Half of a wafer sorter's clean air, about 1500 m³/h, must leave its class 2 chamber through the floor, which also holds cables and hoses but is never stepped on. From the middle of the cabinet's front, the floor lies on 50 mm wide sleepers at x ±310 and ±930, with M4 threads at y 160, and on a rail from y 760 to 810; it fits between a front rail ending at y 50, corner posts from x ±1100 ending at y 80, and side rails at x ±1130. A track bed of 1960 × 280 mm rises through it about y 420, a partition's M4 screws pass it at x ±800, y 794, a cable chain's end needs M3 threads at x −30, y 602 and 638, and bundles run along y 74, y 90 and x ±1030 and, into the chain, along y 620; 20 floors a year, wiped with alcohol.

Air outlet, cable tray and chamber floor are one flat 304 stainless sheet, 1.5 mm thick and 2258 × 758 mm. It is punched on a turret press with stock tools, as 20 a year would not repay a die, and deburred so that it wipes clean.

The air leaves by 243 slots, 10 mm wide and 70 or 100 mm long. Together they open 0.189 m², so 1500 m³/h passes at 1500 / 3600 / 0.189 = 2.2 m/s. The slots stand in groups of 27 between the sleepers, which would otherwise cover some of them.

The opening for the track bed leaves 2 mm all round, and the front and side edges stay 1 mm off rails and posts. Holes of 4.8 mm for the M4 screws take up the welded frame's tolerance.

Sheet of 1.5 mm holds only three pitches of M3, so the chain's two holes are drawn 1.2 mm downwards, which makes 5.4. Twenty bridges lanced up from the sheet take the cable ties without any added clips.

The part in build123d (millimetres):

```python
"""Chamber floor."""

import math
from collections import namedtuple
from build123d import *

UP = (0, 0, 1)
DOWN = (0, 0, -1)
RIGHT = (1, 0, 0)
BACK = (0, 1, 0)
CUT = Mode.SUBTRACT


def pm(half, middle=0):
    """The two places that lie half to each side of middle."""
    return (middle - half, middle + half)


def grid(*axes):
    """Every point with one of the given values on each axis."""
    xs, ys, zs = (a if isinstance(a, (tuple, list)) else (a,) for a in axes)
    return [(x, y, z) for x in xs for y in ys for z in zs]


def row(count, pitch, middle=0):
    return [middle + (k - (count - 1) / 2) * pitch for k in range(count)]


def seat(at, up=UP, along=None):
    """The place of a unit: its origin at `at`, its z along `up`, its x along `along`."""
    return Plane(at, x_dir=along or (BACK if abs(up[0]) > 0.9 else RIGHT), z_dir=up).location


def point(place, at):
    return tuple(round(v, 4) for v in (place * Pos(*at)).position)


def heading(place, way):
    return tuple(round(v, 6) for v in (place * Pos(*way)).position - place.position)


class Screws(namedtuple("Screws", "d length grip way heads kind", defaults=["Cap"])):
    """A pattern of like screws: thread, length, what they pass before the thread begins, the way they go in, and where their heads bear."""

    def on(self, *places):
        return self._replace(way=heading(places[0], self.way), heads=[point(p, h) for p in places for h in self.heads])

    @property
    def mouths(self):
        return [tuple(Vector(head) + Vector(self.way) * self.grip) for head in self.heads]


SHEET = 1.5
Thread = namedtuple("Thread", "pitch clear coarse head key")
METRIC = {3: Thread(0.5, 3.4, 3.6, 5.5, 2.5), 4: Thread(0.7, 4.5, 4.8, 7, 3), 5: Thread(0.8, 5.5, 5.8, 8.5, 4), 6: Thread(1, 6.6, 7, 10, 5), 8: Thread(1.25, 9, 10, 13, 6),
          10: Thread(1.5, 11, 12, 16, 8), 12: Thread(1.75, 13.5, 14.5, 18, 10), 16: Thread(2, 17.5, 18.5, 24, 14)}
TIE_BRIDGE = (28, 4, 5)
BASE_Z = 110
TUBE = 50
CORNER_X = 1100
INNER_X = 1130
FRONT_POST_YS = (0, 80)
FLOOR_Z = BASE_Z + TUBE
MID_RAIL_YS = (760, 810)
SLEEPER_XS = row(4, 620)
TRACK_Y = 420
BED_HALF_L = 980
BED_HALF_W = 140
M3_COLLAR = (3, 1.2)
SIDE_WAY_X = 1030
PORT_WAY_Y = 90
FLOOR_SLOTS = ((145, 70), (230, 70), (700, 100))  # rows and lengths of the slots by which the clean air leaves
FRONT_TIES = grid(row(7, 252.5, -5), PORT_WAY_Y, FLOOR_Z + SHEET)  # for the bundle along y 90: two to each 505, the pitch of the cabinet's load ports
HOSE_TIES = [(x + 30 * (-1) ** k, y - 16, z) for k, (x, y, z) in enumerate(FRONT_TIES[1:])]  # for the hoses along y 74: two from each load port to the next
SIDE_TIES = grid(pm(SIDE_WAY_X), row(3, -220, 440), FLOOR_Z + SHEET)
FLOOR_SCREWS = Screws(4, 8, SHEET, DOWN, grid(SLEEPER_XS, 160, FLOOR_Z + SHEET), "Button")
PARTITION_FOOT_SCREWS = Screws(4, 10, 2 * SHEET, DOWN, grid(pm(800), MID_RAIL_YS[1] - 16, FLOOR_Z + 2 * SHEET), "Button")
CHAIN_X = -10
CHAIN_Y = 200
CHAIN_TIE = (CHAIN_X - 60, TRACK_Y + CHAIN_Y, FLOOR_Z + SHEET)
CHAIN_SCREWS = Screws(3, 6, 2.5, DOWN, grid(CHAIN_X - 20, pm(18, TRACK_Y + CHAIN_Y), FLOOR_Z + SHEET + 2.5), "Button")
SKETCH_PLANES = {"X": (Plane.YZ, RIGHT), "Y": (Plane.XZ, BACK), "Z": (Plane.XY, UP)}


def outline(corners):
    """A sketch face through corners (u, v) or (u, v, radius); a negative radius is a chamfer."""
    spots, stations = [Vector(*c[:2]) for c in corners], []
    for k, corner in enumerate(corners):
        here = spots[k]
        if len(corner) < 3 or not corner[2]:
            stations.append([here])
            continue
        back, on = (spots[k - 1] - here).normalized(), (spots[(k + 1) % len(spots)] - here).normalized()
        if corner[2] < 0:
            stations.append([here - back * corner[2], here - on * corner[2]])
            continue
        half = math.acos(back.dot(on)) / 2
        leg, rise = corner[2] / math.tan(half), corner[2] / math.sin(half) - corner[2]
        stations.append([here + back * leg, here + (back + on).normalized() * rise, here + on * leg])
    edges = []
    for station, following in zip(stations, stations[1:] + stations[:1]):
        if len(station) > 1:
            edges.append(Edge.make_three_point_arc(*station) if len(station) == 3 else Edge.make_line(*station))
        if (following[0] - station[-1]).length > 1e-6:
            edges.append(Edge.make_line(station[-1], following[0]))
    return Face(Wire(edges))


def rect(us, vs, radius=0):
    return [(us[0], vs[0], radius), (us[1], vs[0], radius), (us[1], vs[1], radius), (us[0], vs[1], radius)]


def pad(axis, sketch, span, mode=Mode.ADD):
    """Extrudes a sketch over span along an axis; its u and v are y, z for X; x, z for Y; x, y for Z."""
    plane, way = SKETCH_PLANES[axis]
    face = sketch if isinstance(sketch, Face) else outline(sketch)
    extrude(face.moved(Pos(Vector(way) * min(span)) * plane.location), abs(span[1] - span[0]), dir=way, mode=mode)


def block(xs, ys, zs, mode=Mode.ADD):
    pad("Z", rect(xs, ys), zs, mode)


def boss(d, length, places, way=UP, mode=Mode.ADD):
    with Locations(*[seat(at, way) for at in places]):
        Cylinder(d / 2, length, align=(Align.CENTER, Align.CENTER, Align.MIN), mode=mode)


def bore(d, length, places, way=UP):
    boss(d, length, places, way, CUT)


def coarse_holes(screws):
    """ISO 273, coarse: they take up the tolerance of the welded frame."""
    bore(METRIC[screws.d].coarse, screws.grip, screws.heads, screws.way)


def collars(d, high, t, places, way):
    """Holes with their rims drawn up from this face of the sheet."""
    boss(d + t, high, places, way)
    bore(d, high + t, [Vector(at) - Vector(way) * t for at in places], way)


def tie_bridges(t, places, way, along):
    """Strips lanced up from this face of the sheet; the cables lie along them."""
    long, wide, high = TIE_BRIDGE
    lap = t / 2 * math.tan(math.radians(22.5))
    top, underside = ([(-half, v), (high - half, v + high), (half - high, v + high), (half, v)] for half, v in ((long / 2 + lap, 0), (long / 2 - lap, -t)))
    strip = top + [(top[-1][0], -t), *underside[::-1], (top[0][0], -t)]
    sides = [seat(at, way, along) * Plane.XZ.offset(-wide / 2).location for at in places]
    for sketch, mode in ((rect(pm(long / 2), (-t, 0)), CUT), (strip, Mode.ADD)):
        extrude([outline(sketch).moved(side) for side in sides], wide, dir=Vector(along).cross(Vector(way)), mode=mode)


with BuildPart() as floor:
    for half, front in ((CORNER_X, TUBE), (INNER_X, FRONT_POST_YS[1])):
        block(pm(half - 1), (front + 1, MID_RAIL_YS[1] - 1), (FLOOR_Z, FLOOR_Z + SHEET))
    with BuildSketch(Plane.XY.offset(FLOOR_Z)):
        with Locations((0, TRACK_Y)):
            Rectangle(2 * BED_HALF_L + 4, 2 * BED_HALF_W + 4)
        for y, long in FLOOR_SLOTS:
            with Locations(*grid(row(3, 620), y, 0)), GridLocations(20, 1, 27, 1):
                SlotOverall(long, 10, rotation=90)
    extrude(amount=SHEET, mode=CUT)
    coarse_holes(FLOOR_SCREWS)
    coarse_holes(PARTITION_FOOT_SCREWS)
    collars(*M3_COLLAR, SHEET, [(x, y, FLOOR_Z) for x, y, _ in CHAIN_SCREWS.heads], DOWN)
    tie_bridges(SHEET, [*FRONT_TIES, *HOSE_TIES, CHAIN_TIE], UP, RIGHT)
    tie_bridges(SHEET, SIDE_TIES, UP, BACK)

result = floor.part
```
